- Closes one end of the bay for two plug-in electronics modules, and gives their levers something to press against.
- Datum: the face toward the modules (y = 0, positive away from them), the channel's middle (x) and the drawer's bottom (z).
- Modules: 25 mm wide, middles at x -13.5 and 13.5, ends 0.3 mm short of the face. They must not touch each other as they go in; 2 mm lies between them.
- Each module's lever has two cams, 10.2 mm either side of its middle. Closed, they reach 1.4 mm past the face with their tops at z 164.3, and press upward with 80 N together.
- Channel walls: 53 mm apart, 1 mm thick, top edge at z 172, with notches 1.3 mm wide and 4.15 mm deep.
- Floor: a circuit board, top at z 7, over an M3 standoff at x 0, y 7.
- The modules' cooling air passes through.
- 8,000 a year.

Upward force from the cams decides the top. A window 50 mm wide ends at z 164.4 and leaves a bar 7.6 mm high in 1 mm galvanised sheet. With 40 N on each cam of one module it bends at about 55 MPa, and at about 95 MPa if both modules are pressed home at once. The force runs down the sheet into a folded foot, 24 mm wide with one screw, which sees about 70 or 140 MPa.

Ears at the top drop into the walls' notches and fix the sheet along the channel. The rest is 52.7 mm wide, to go between the walls with 0.3 mm of play.

Six windows of 14 x 40 mm and a smaller one in the middle let the air through. Two fins, 40 mm high, are lanced out of the sheet and stand 6.5 mm toward the modules. They fill half of the 2 mm gap and keep one module off the other as it goes in.

At 8,000 a year a die that pierces, lances and blanks pays for itself. The foot is bent afterwards.

CAD program (FreeCAD, mm):

```python
"""Module bulkhead. The face toward the modules is y = 0; the cams of their levers bear under the top bar"""

import math

import FreeCAD as App
import Part
from FreeCAD import Vector

T = 1  # galvanised sheet; the foot's inside bend radius is one thickness, the fins' bends are drawn square
TOP = 172
SCREW_HOLE = 3.4
PLAY = 0.3
BOARD_Z = 5
BOARD_T = 2
DECK = BOARD_Z + BOARD_T
WALL_Z = DECK + 2 * T  # lower edge of the inner walls
CHANNEL = 26.5  # half the clear width of the centre channel
FOOT, FOOT_SCREW = 12, 7  # a foot's reach and its screw, from the wall's far face
HINGE_Z = 164.3
FIN_ZS, FIN_L, FIN_REACH = (50, 118), 40, 7
EAR_TAB = 4


def plate(x, z, width, height):
    """One sheet thickness behind y = 0, centred on x, z"""
    return Part.makeBox(width, T, height, Vector(x - width / 2, 0, z - height / 2))


def foot_point(y, z):
    return Vector(-12, y, z)


def bend(radius, start, end):
    """Quarter bend about the foot's bend axis"""
    d = radius * math.sqrt(0.5)
    return Part.Arc(start, foot_point(2 * T - d, DECK + 2 * T - d), end).toShape()


p = [
    foot_point(0, WALL_Z + 3),
    foot_point(0, DECK + 2 * T),
    foot_point(2 * T, DECK),
    foot_point(FOOT, DECK),
    foot_point(FOOT, DECK + T),
    foot_point(2 * T, DECK + T),
    foot_point(T, DECK + 2 * T),
    foot_point(T, WALL_Z + 3),
]
foot_profile = Part.Wire([
    Part.makeLine(p[0], p[1]),
    bend(2 * T, p[1], p[2]),
    Part.makeLine(p[2], p[3]),
    Part.makeLine(p[3], p[4]),
    Part.makeLine(p[4], p[5]),
    bend(T, p[5], p[6]),
    Part.makeLine(p[6], p[7]),
    Part.makeLine(p[7], p[0]),
])
foot = Part.Face(foot_profile).extrude(Vector(24, 0, 0))
screw_hole = Part.makeCylinder(SCREW_HOLE / 2, 3 * T, Vector(0, FOOT_SCREW, DECK - T))

wall = plate(0, (WALL_Z + TOP) / 2, 2 * CHANNEL - PLAY, TOP - WALL_Z)
wall = wall.fuse(plate(0, TOP - EAR_TAB / 2, 2 * (CHANNEL + T), EAR_TAB))
windows = [plate(0, HINGE_Z - 6, 50, 12.2)]
windows += [plate(x, z, 14, 40) for x in (-16.5, 16.5) for z in (38, 82, 126)]
windows.append(plate(0, 84, 14, 20))
windows += [plate(FIN_REACH / 2, z, FIN_REACH, FIN_L) for z in FIN_ZS]
for window in windows:
    wall = wall.cut(window)

# lanced fins between the modules
fins = [
    Part.makeBox(T, FIN_REACH, FIN_L, Vector(-T / 2, T / 2 - FIN_REACH, z - FIN_L / 2))
    for z in FIN_ZS
]

result = wall.multiFuse([foot] + fins).cut(screw_hole).removeSplitter()
Part.show(result)
```
